Inside the steering drum of a self-driving toy, a pinion at the foot of an upright shaft drives the wheel axle through a 15-tooth crown wheel of module 0.5, at 1.5 to 1. It must turn with the 2 mm knurled steel shaft and carry about 5 mN·m running, or 15 if the motor stalls. Measured up from the axle's centre, the shaft's head ends at 2.6 mm and the drum's sleeve begins at 5.0 mm; between them the crown's teeth reach from 3.65 to 4.45 mm. The crown's disc stands 3.4 mm from the shaft's axis, and its teeth will be cut to suit the pinion. Make 200,000 a year.

The ratio gives 10 teeth. At that number standard teeth are undercut at the root, and a shift of about 0.4 avoids it, so I use 0.4. At full height the shifted teeth would be less than 0.1 mm wide at the tip. I cut them back to 6.24 mm across, which leaves about 0.2 mm.

The pinion is 2.3 mm wide. It rests on the shaft's head, fills the room up to 0.1 mm below the sleeve, and covers the crown's teeth with some to spare at both ends. The width also gives the press fit its length: a 1.98 mm hole on the knurled shaft, with a small lead-in. About 1.1 mm of acetal remains between hole and tooth root, so the fit shouldn't split it.

At 15 mN·m the teeth see 15 / 2.5 = 6 N. Moulded acetal takes that, and it runs quietly against a crown of the same material with grease.

The part in OpenSCAD (millimetres):

```openscad
// Swivel pinion, drawn from its lower end: z = 0 lies on the shaft's head, 2.6 mm above the axle's centre.

$fn = 96;

eps = 0.01;
grip = 0.02;
lead_in = 0.3;  // chamfer at the mouth of a bore and on the point of a pin
thick_pin = 2;
gear_module = 0.5;
pressure_angle = 20;
backlash = 0.1;
swivel_pinion_teeth = 10;
swivel_pinion_shift = 0.4;
swivel_pinion_width = 2.3;
swivel_pinion_tip = 3.12;

degrees = 180 / PI;

function involute(angle) = tan(angle) * degrees - angle;

// Half the angle that an involute tooth fills at a radius.
function tooth_angle(teeth, shift, radius) =
    let (roll = acos(min(1, gear_module * teeth / 2 * cos(pressure_angle) / radius)))
    (90 + 2 * shift * tan(pressure_angle) * degrees) / teeth + involute(pressure_angle) - involute(roll);

function root_radius(teeth, shift) = gear_module * (teeth / 2 - 1.25 + shift);

function polar(r, angle) = r * [cos(angle), sin(angle)];

// The points of an arc from a through b to c, for arcs that bulge toward +y.
function arc(a, b, c, steps = 16) =
    let (
        u = b - a,
        v = c - a,
        centre = a + [v.y * (u * u) - u.y * (v * v), u.x * (v * v) - v.x * (u * u)] / (2 * cross(u, v)),
        r = norm(a - centre),
        from = atan2(a.y - centre.y, a.x - centre.x),
        to = atan2(c.y - centre.y, c.x - centre.x)
    )
    [for (i = [0:steps]) centre + polar(r, from + (to - from) * i / steps)];

// A hole up from its mouth at z = 0, with a lead-in.
module bore(d, end) {
    translate([0, 0, -eps]) {
        cylinder(h = end + 2 * eps, d = d);
        cylinder(h = lead_in + 2 * eps, r1 = d / 2 + lead_in + eps, r2 = d / 2 - eps);
    }
}

// The outline of a spur gear, with a tooth on +x.
module spur(teeth, shift, tip, thinning = backlash / 2) {
    root = root_radius(teeth, shift);
    start = max(root, gear_module * teeth / 2 * cos(pressure_angle));
    thin = thinning / (gear_module * teeth) * degrees;
    radii = [start, (start + tip) / 2, tip];
    ends = [for (r = radii) polar(r, tooth_angle(teeth, shift, r) - thin)];
    foot = polar(0.9 * root, tooth_angle(teeth, shift, start) - thin);
    flank = concat([foot], arc(ends[0], ends[1], ends[2]));
    other = [for (i = [len(flank) - 1:-1:0]) [flank[i].x, -flank[i].y]];

    circle(r = root);
    for (i = [0:teeth - 1])
        rotate(i * 360 / teeth)
            polygon(concat(flank, other));
}

difference() {
    linear_extrude(height = swivel_pinion_width)
        spur(swivel_pinion_teeth, swivel_pinion_shift, swivel_pinion_tip);
    bore(thick_pin - grip, swivel_pinion_width);
}
```
